- A thin shaft about 1.2 m long runs inside a drawn steel tube and is steadied by small ball bearings. Each bearing needs a part that centres it in the tube and stops its outer ring from turning there.
- Bearing: 7 × 11 × 3 mm. Its inner ring is about 8.3 mm across and must stay free.
- Tube bore: 12.5 mm, as drawn, not machined.
- The bearings are fixed to the shaft first. Shaft, bearings and these parts are then pushed together up to 0.8 m along the tube.
- The shaft turns at up to 4,600 rpm. Loads are a few newtons, from weight and unbalance.
- Traces of bearing grease; 5 to 40 °C.
- Three in each robot, 900 a year.

A drawn bore varies, so a solid ring would either rattle or jam. A rubber ring takes up the difference and grips both tube and bearing. NBR stands the grease.

The outside is 12.9 mm in a 12.5 mm bore. Between bearing and tube there is room for 0.75 mm; the rubber is 0.95 mm thick, so it is squeezed by about a fifth.

The seat matches the bearing, 11 mm across and 3 mm wide. A 1 mm lip on each side reaches in to 10 mm. The lips keep the tyre on the bearing while it is pushed along the tube, and they stay about 0.9 mm clear of the inner ring. Both outer edges have 0.6 mm chamfers to lead it in.

It is pressed in a simple two-part mould and stripped over its lips, which the soft rubber allows.

The part in CadQuery (millimetres):

```python
"""Steady tyre."""

import cadquery as cq

BEARINGS = {"685": (5, 11, 5), "MR117": (7, 11, 3), "687": (7, 14, 5), "607": (7, 19, 6), "688": (8, 16, 5), "688 2RS": (8, 16, 5), "3901": (12, 24, 10), "6902": (15, 28, 7), "6002": (15, 32, 9),
            "6806": (30, 42, 7), "RB3010": (30, 55, 10), "6807": (35, 47, 7), "6812": (60, 78, 10), "6812 2RS": (60, 78, 10), "6816": (80, 100, 10)}
TUBE_BORE = 12.5
TYRE_R, TYRE_SEAT_R, TYRE_LIP_R, TYRE_LIP, TYRE_WIDTH = TUBE_BORE / 2 + 0.2, BEARINGS["MR117"][1] / 2, 5, 1, BEARINGS["MR117"][2]
STEADY_TYRE_PROFILE = [(TYRE_LIP_R, -TYRE_LIP), (TYRE_R, -TYRE_LIP), (TYRE_R, TYRE_WIDTH + TYRE_LIP), (TYRE_LIP_R, TYRE_WIDTH + TYRE_LIP),
                       (TYRE_LIP_R, TYRE_WIDTH), (TYRE_SEAT_R, TYRE_WIDTH), (TYRE_SEAT_R, 0), (TYRE_LIP_R, 0)]


def make_steady_tyre():
    return (
        cq.Workplane("XZ")
        .polyline(STEADY_TYRE_PROFILE)
        .close()
        .revolve(360, (0, 0), (0, 1))
        .edges(cq.selectors.RadiusNthSelector(-1))
        .chamfer(0.6)
    )


result = make_steady_tyre()
```
